- Lid for a hatch in the back of a palletizing robot's hollow lower arm. Through the hatch, fitters tie and inspect the cable harness.
- Hatch frame: flat, as cast, 168 × 168 mm, corners rounded by 14 mm.
- Opening, centred in the frame: 112 × 112 mm.
- Four M6 threads, 11 mm deep, at (±68, ±68) mm from the centre.
- It carries nothing, but swings with the arm at up to 136° a second and gets knocked by tools and cartons.
- It keeps cardboard dust and fingers out. No oil or pressure stands behind it.
- Fitters take it off with ordinary keys and may put it back any way round.
- Needed: 400 a year.

A flat lid is enough, because nothing presses on it and nothing has to be sealed in. It is laser cut from 3 mm S235 sheet, stiff enough over a 112 mm opening to take a knock.

At 164 mm square it stays 2 mm inside the frame on every side, so no edge stands out to catch. It still overlaps the opening by 26 mm all round, which keeps dust out without a gasket. The corners are rounded by 12 mm to follow the frame.

Four 6.6 mm holes lie on a square of 136 mm, so the lid fits in any of four positions and either way up. Their centres are 14 mm from the edge. The blank is small enough to tumble, which breaks its edges before painting.

CAD program (CadQuery, mm):

```python
"""Arm cover."""

import cadquery as cq

HATCH_SCREWS = (-68, 68)

t = 3

result = (
    cq.Workplane("XY")
    .rect(164, 164)
    .extrude(t)
    .edges("|Z")
    .fillet(12)
    .faces(">Z")
    .workplane(origin=(0, 0, t))
    .pushPoints([(u, v) for u in HATCH_SCREWS for v in HATCH_SCREWS])
    .hole(6.6)
)
```
